Design the moving half of a drone arm's folding joint; we use 1,200 a year.

Datum: the arm tube's axis, x = 0 at the mating face, x outward, z up. The 30 mm tube ends at x = 10 and has an upright 4.1 mm hole at x = 30. Three leads in a 9 mm sleeve cross the joint inside it and bend as it folds.

The upright pivot is at x = 0, y = 27, in a fork 22 mm high, whose cheeks are rounded to 6 mm radius about it. Two flanged bushes, 7 mm outside with 1 mm flanges, and a 1 mm washer on top share that height with the pivot's shoulder, which reaches 0.3 mm down into the fork. The fixed half's stop face runs out from the pivot's axis at 159°, counted from +x towards +y.

The fixed half has two windows, y -31.2 to -14.6 and z ±5 to ±14, right through its 12 mm flange; behind that all is free below y = -17.5. Across them an upright 4 mm pin rests at x = -5, y = -22. It springs back after being pushed up to 5 mm towards +y.

The arm must latch when swung shut and stop at 119° open. The rotor lifts with 85 N at x = 329. Dust and spray get in.

The lift puts 85 × 0.329 = 28 N m on the joint. The mating flange, 10 mm thick and 35 mm high, takes the pressure at its top edge. The pull is shared by the pivot and the lower of two hooks.

About 55% falls to the latch, by its distance from the tube: 15.4 N m / 27 mm = 570 N. The hook's stem is 5.2 × 7 mm, and the pull acts 5 mm beside its middle. Direct stress and bending add up to about 105 MPa, well inside 7075. On the pin's side the stem meets the mating face in a 1.6 mm radius, like the one at the catch. A sharp corner would raise the stress just where it is highest, and an end mill working along z can't cut one. Pin and window leave room for the radius.

A 17° ramp on each hook pushes the pin aside. The catch behind it is undercut by 1.5°, so load can't cam the pin out. A heel behind the pivot forms the stop at 119°.

The tube sits 40 mm deep in a slit sleeve with two pinch screws and a cross pin. The 26 mm lead passage has a mouth rounded by 2 mm. I mill it, taking pivot bore and catches from the mating face.

The model, in build123d:

```python
"""Outer hinge."""

import math
from build123d import *

PIVOT_Y = 27  # fold axis beside the tube
SOCKET_PLAY = 0.1
LEAD_IN = 0.5
CLEAR = {2.5: 2.9, 3: 3.4, 4: 4.5}
ARM_PIN_D = 4
SLIT_W, SLIT_R, SLIT_PAST = 1, 20, 2  # pinch slits: width, radius of their end, reach into the bore
CORNER, SMALL_CORNER = 3.2, 2.6
ARM_D = 30
SLEEVE_AF = 35
SLEEVE_FLAT = SLEEVE_AF * math.tan(math.radians(22.5))
EAR_Y, EAR_SCREW_Y, EAR_BLEND = 25, 22, 4.2
SOCKET_DEPTH, CABLE_BORE = 40, 26
SLEEVE_PIN, SLEEVE_EAR, SLEEVE_COLLAR, SLEEVE_SCREWS, SLEEVE_SLIT = 20, 17, 14, (4.5, 12.5), 14  # all back from the mouth
CABLE_MOUTH_R = 2
OUTER_T = 10
FLANGE_END = -34
KNUCKLE_R, KNUCKLE_ROOM, HEEL_ANGLE = 6, 8.4, 40
FORK_GAP = 22
BUSH_D = 7
BUSH_FLANGE_T = 1
M5_WASHER_T = 1
PIVOT_FLOAT = 0.3
PIVOT_SHOULDER = FORK_GAP / 2 - PIVOT_FLOAT
KNUCKLE_Z = (-FORK_GAP / 2 + BUSH_FLANGE_T, PIVOT_SHOULDER - M5_WASHER_T - BUSH_FLANGE_T)
LATCH_X = -5
LATCH_PIN_D = 4
HOOK_Z, HOOK_L, HOOK_STEM, HOOK_TIP_Y, HOOK_LAND = (6, 13), 15, (-29.6, -24.4), -19.5, 0.4
RAMP_ANGLE, CATCH_ANGLE, CATCH_PLAY = 17, 1.5, 0.05  # the catch is undercut: load draws the pin onto its stop
CATCH_X = LATCH_X - LATCH_PIN_D / 2 - CATCH_PLAY
UP = (Align.CENTER, Align.CENTER, Align.MIN)
X = Vector(1, 0, 0)
Z = Vector(0, 0, 1)


def polar(r, angle, across=0):
    a = math.radians(angle)
    return r * math.cos(a) - across * math.sin(a), r * math.sin(a) + across * math.cos(a)


def rod(at, along, d, length, mode=Mode.ADD):
    with Locations(Plane(at, z_dir=along)):
        Cylinder(d / 2, length, align=UP, mode=mode)


def drill(at, along, d, depth):
    rod(at, along, d, depth, Mode.SUBTRACT)


def socket(at, along, tube, depth):
    """A tube's seat, with a lead-in at its mouth."""
    r = (tube + SOCKET_PLAY) / 2
    with Locations(Plane(at, z_dir=along)):
        Cylinder(r, depth, align=UP, mode=Mode.SUBTRACT)
        Cone(r + LEAD_IN, r, LEAD_IN, align=UP, mode=Mode.SUBTRACT)


def pocket(plane, us, vs, radius, depth):
    with BuildSketch(plane) as outline:
        with Locations((sum(us) / 2, sum(vs) / 2)):
            RectangleRounded(abs(us[1] - us[0]), abs(vs[1] - vs[0]), radius)
    extrude(outline.sketch, amount=depth, mode=Mode.SUBTRACT)


def slit(plane, start, end):
    """A pinch slit, round where it runs out."""
    with BuildSketch(plane) as outline:
        SlotCenterPoint(((start[0] + end[0]) / 2, (start[1] + end[1]) / 2), end, 2 * SLIT_R)
    extrude(outline.sketch, amount=SLIT_W / 2, both=True, mode=Mode.SUBTRACT)


def slit_offset(tube):
    return tube / 2 - SLIT_PAST + SLIT_R


def near(shapes, *points):
    return [min(shapes, key=lambda s: s.distance_to(p)) for p in points]


def sleeve(root, mouth, side, ear, screws, pin, slit_end, window=None):
    """The eight-sided clamp sleeve of an arm tube along X, with its pinch ear on one side; lengths run back from the mouth."""
    back = math.copysign(1, root - mouth)
    flat, half = SLEEVE_FLAT / 2, SLEEVE_AF / 2
    with BuildSketch(Plane.YZ.offset(root)) as section:
        RegularPolygon(half, 8, major_radius=False, rotation=22.5)
        with Locations((side * EAR_Y / 2, 0)):
            Rectangle(EAR_Y, SLEEVE_FLAT)
        fillet([v for v in section.vertices() if abs(v.X - side * half) < 0.01], EAR_BLEND)
    extrude(section.sketch, amount=mouth - root)
    pocket(Plane.XY.offset(-half), (root, mouth + back * ear), (side * half, side * 2 * EAR_Y), CORNER, SLEEVE_AF)
    if window:
        for y in (-1, 1):
            for z in (-1, 1):
                pocket(Plane.XY.offset(z * flat), (root - back * 2, mouth + back * window), (y * flat, y * 2 * EAR_Y), CORNER, z * half)
    slit(Plane.XY, (mouth - back * SLIT_R, side * slit_offset(ARM_D)), (mouth + back * slit_end, side * slit_offset(ARM_D)))
    for x in screws:
        drill((mouth + back * x, side * EAR_SCREW_Y, 0), Z, CLEAR[3], half)
        drill((mouth + back * x, side * EAR_SCREW_Y, 0), -Z, 3, half)
    drill((mouth + back * pin, 0, -half), Z, ARM_PIN_D, SLEEVE_AF)


def hinge_plan(thickness, heel, face=0):
    """A hinge flange from above, with the knuckle round the pivot and the heel that stops the fold; face: the x of its mating face."""
    tip = (thickness, PIVOT_Y + thickness * math.tan(math.radians(heel)))
    root = Vector(*polar(KNUCKLE_R, heel)) + Vector(0, PIVOT_Y)
    with BuildSketch() as plan:
        Polygon(*[(face, FLANGE_END), (thickness, FLANGE_END), tip, (0, PIVOT_Y), (face, PIVOT_Y - KNUCKLE_R / 2)][::1 if thickness > 0 else -1], align=None)
        with Locations((0, PIVOT_Y)):
            Circle(KNUCKLE_R)
        fillet(near(plan.vertices(), root, (0, PIVOT_Y - KNUCKLE_R)), SMALL_CORNER)
    return plan.sketch


half, catch = SLEEVE_AF / 2, CATCH_X
throat = (catch - (HOOK_TIP_Y - HOOK_STEM[1]) * math.tan(math.radians(CATCH_ANGLE)), HOOK_STEM[1])
root = (0, HOOK_STEM[1])  # the stem's most stressed corner, at the mating face
ramp = catch - HOOK_LAND
nose = (-HOOK_L, HOOK_TIP_Y - (HOOK_L + ramp) * math.tan(math.radians(RAMP_ANGLE)))
with BuildPart() as hinge:
    sleeve(OUTER_T, OUTER_T + SOCKET_DEPTH, 1, SLEEVE_EAR, SLEEVE_SCREWS, SLEEVE_PIN, SLEEVE_SLIT, window=SLEEVE_COLLAR + 3)
    extrude(hinge_plan(OUTER_T, HEEL_ANGLE), amount=half, both=True)
    socket((OUTER_T + SOCKET_DEPTH, 0, 0), -X, ARM_D, SOCKET_DEPTH)
    drill((0, 0, 0), X, CABLE_BORE, OUTER_T)
    fillet(near(hinge.edges(), (0, 0, CABLE_BORE / 2)), CABLE_MOUTH_R)
    for z, way in zip(KNUCKLE_Z, (-Z, Z)):
        drill((0, PIVOT_Y, z), way, 2 * KNUCKLE_ROOM, half)
    drill((0, PIVOT_Y, -half), Z, BUSH_D, SLEEVE_AF)
    # two hooks: their ramps push the latch pin aside as the arm shuts, and it springs back to its stop behind their catches
    for z in (HOOK_Z[0], -HOOK_Z[1]):
        with BuildSketch(Plane.XY.offset(z)) as hook:
            Polygon((1, HOOK_STEM[0]), (1, root[1] + 2), (0, root[1] + 2), root, throat, (catch, HOOK_TIP_Y), (ramp, HOOK_TIP_Y), nose, (-HOOK_L, nose[1] - HOOK_LAND), (ramp, HOOK_STEM[0]), align=None)
            fillet(near(hook.vertices(), throat, root), 1.6)
        extrude(amount=HOOK_Z[1] - HOOK_Z[0])

result = hinge.part
```
